- Fixed ring of a robot gear's output bearing; it also holds a flexible gear's rim. Heights count forward from the rim's front face.
- Housing: 70 mm H7 bore; eight M3 screws pass through on a 64 mm circle, at 22.5° and every 45°.
- Rollers: 38, 3.5 mm thick and 3.4 mm long with 0.2 mm chamfers, crossed at 45°, on a 53 mm circle at height 5.4. The worst presses with 260 N.
- The one-piece inner ring is 52.4 mm across, so rollers must enter through this ring, at 0°. A 5.5 mm plug closes the way in. A 2 × 12 mm dowel, parallel to the axis at radius 31, locks it and stands 1.7 mm out behind.
- Rim: 56 mm pilot, 1.5 mm high, with a 0.6 mm O-ring on its end; four M2 screws on the 64 mm circle, at 11.25° and every 90°, reach in 3.3 mm.
- Seal: 58 × 3.5 mm, its back above height 8.9.
- The link turns in front, from height 13.6.
- 5,000 a year.

The raceway decides the material: crossed rollers need a hard, ground track, so the ring is 100Cr6, induction hardened there only. That leaves the M2 threads tough. A forged ring blank saves boring out a 53.6 mm hole, 59% of a solid bar's section.

The raceway is a 90° vee with a 0.8 mm relief at its root, where the grinding wheel runs out. About 1.3 mm of steel stays between it and the 3.5 mm screw holes. The ring is 13.1 mm high, 0.5 mm short of the link.

The 5.5 mm loading hole passes a roller lying at 45°, which is 4.6 mm high over its chamfers. The dowel's blind hole crosses it and grips the pin on both sides of the plug.

Behind, the 56 mm seat is 1.95 mm deep. That leaves 0.45 mm over the pilot and squeezes the O-ring by a quarter. In front, the seal's bore is 3.9 mm deep, so the seal sits 0.4 mm below the face.

CAD program (build123d, mm):

```python
"""Outer ring. The body: outer raceway, seal seat, and the seat of the flexspline's rim.

Heights here count forward from the rim's rear face, 2.4 mm behind its front face, where the brief's heights start.
"""

import math
from build123d import *

UNIT_D = 70  # h7 pilot of outer ring and rim
EDGE = 0.3  # chamfer on outer edges and lead-ins
BREAK = 0.15  # chamfer on hole mouths and thin edges
ROOT = 0.5  # radius in the inside corners of hardened rings
TAP_DRILL = {2: 1.6, 2.5: 2.05, 3: 2.5}  # ISO metric coarse
TAP_RUN_OUT = 1  # drilled depth under a blind thread
MOUNT_PCD, MOUNT_HOLE_D = 64, 3.5
MOUNT_HOLES, MOUNT_FIRST = 8, 22.5
RIM_PILOT_D, DIAPHRAGM_TOP = 56, 3.9  # the step up to the diaphragm is the pilot in the outer ring
RIM_H = 2.4
RIM_SCREW = 2
RIM_SCREWS, RIM_SCREW_FIRST = 4, 11.25
RIM_THREAD_L = 4
OUTER_TOP = 15.5
RACE_D, RACE_Z = 53, 7.8  # the rollers' circle
RACE_GAP = 0.6  # between the rings
RELIEF_W = 0.8  # the grinding wheel's run-out at the root of each vee
ROLLER_D = 3.5
PLUG_D = 5.5
PIN_D = 2
PIN_L = 12
PIN_PCD, PIN_PLAY = 62, 0.2  # play at each end and in the rim's hole
PIN_PROUD = 1.7  # out of the ring, for a puller to grip; this end clocks the rim, whose blind hole keeps the pin in
PIN_HOLE_L = PIN_L - PIN_PROUD + PIN_PLAY
VEE = ROLLER_D / math.sqrt(2)  # from the rollers' circle to the root of a 90 degree vee
OUTER_BORE = RACE_D + RACE_GAP
SEAL_D, SEAL_SUNK = 58, 0.4
SEAL_W = 3.5
CORD = 0.6
GLAND_L = 0.45
SEAL_SEAT = OUTER_TOP - SEAL_SUNK - SEAL_W
RIM_SEAT = DIAPHRAGM_TOP + GLAND_L  # the floor of the pilot's seat; the O-ring lies in its corner, on the pilot's end
MOUNT_ANGLES = [MOUNT_FIRST + k * 360 / MOUNT_HOLES for k in range(MOUNT_HOLES)]
RIM_SCREW_ANGLES = [RIM_SCREW_FIRST + k * 360 / RIM_SCREWS for k in range(RIM_SCREWS)]


def on_circle(d, angles, z=0):
    return [(d / 2 * math.cos(math.radians(a)), d / 2 * math.sin(math.radians(a)), z) for a in angles]


def ring_section(*corners):
    """Half of a ring's cross-section, from corners given as (diameter, height)."""
    with BuildSketch(Plane.XZ) as sketch:
        with BuildLine():
            Polyline(*[(d / 2, z) for d, z in corners], close=True)
        make_face()
    return sketch.sketch


def rims(part, *places):
    """The circular edges at each (diameter, height)."""
    circles = part.edges().filter_by(GeomType.CIRCLE)
    return [e for e in circles if any(abs(2 * e.radius - d) < 1e-3 and abs(e.arc_center.Z - z) < 1e-3 for d, z in places)]


def raceway(side):
    """The vee in the outer (1) or the inner (-1) ring."""
    root, neck = RACE_D + side * 2 * VEE, RACE_D + side * (2 * VEE - RELIEF_W)
    low, high = RACE_Z - RELIEF_W / 2, RACE_Z + RELIEF_W / 2
    return ring_section((RACE_D, RACE_Z - VEE), (neck, low), (root, low), (root, high), (neck, high), (RACE_D, RACE_Z + VEE))


def blind_thread(size, length):
    """A tapped hole down from the current locations, plain at its major diameter."""
    CounterSinkHole(size / 2, size / 2 + BREAK, length, 90)
    Hole(TAP_DRILL[size] / 2, length + TAP_RUN_OUT)


def from_behind(places):
    return [Location(place, (180, 0, 0)) for place in places]


with BuildPart() as ring:
    revolve(ring_section((RIM_PILOT_D, RIM_H), (UNIT_D, RIM_H), (UNIT_D, OUTER_TOP), (SEAL_D, OUTER_TOP), (SEAL_D, SEAL_SEAT),
                    (OUTER_BORE, SEAL_SEAT), (OUTER_BORE, RIM_SEAT), (RIM_PILOT_D, RIM_SEAT)), Axis.Z)
    chamfer(rims(ring, (UNIT_D, RIM_H), (UNIT_D, OUTER_TOP), (SEAL_D, OUTER_TOP), (RIM_PILOT_D, RIM_H)), EDGE)
    fillet(rims(ring, (SEAL_D, SEAL_SEAT)), ROOT)
    fillet(rims(ring, (RIM_PILOT_D, RIM_SEAT)), CORD / 2)
    revolve(raceway(1), Axis.Z, mode=Mode.SUBTRACT)
    with Locations(*on_circle(MOUNT_PCD, MOUNT_ANGLES, OUTER_TOP)):
        CounterSinkHole(MOUNT_HOLE_D / 2, MOUNT_HOLE_D / 2 + BREAK, OUTER_TOP, 90)
    with Locations(*from_behind(on_circle(MOUNT_PCD, RIM_SCREW_ANGLES, RIM_H))):
        blind_thread(RIM_SCREW, RIM_THREAD_L)
    # Loading hole for the rollers, and the seat of its plug's pin
    with Locations(Location((UNIT_D / 2, 0, RACE_Z), (0, 90, 0))):
        CounterSinkHole(PLUG_D / 2, PLUG_D / 2 + EDGE, UNIT_D / 4, 90)
    with Locations(*from_behind(on_circle(PIN_PCD, [0], RIM_H))):
        CounterSinkHole(PIN_D / 2, PIN_D / 2 + BREAK, PIN_HOLE_L, 90)

result = ring.part
```
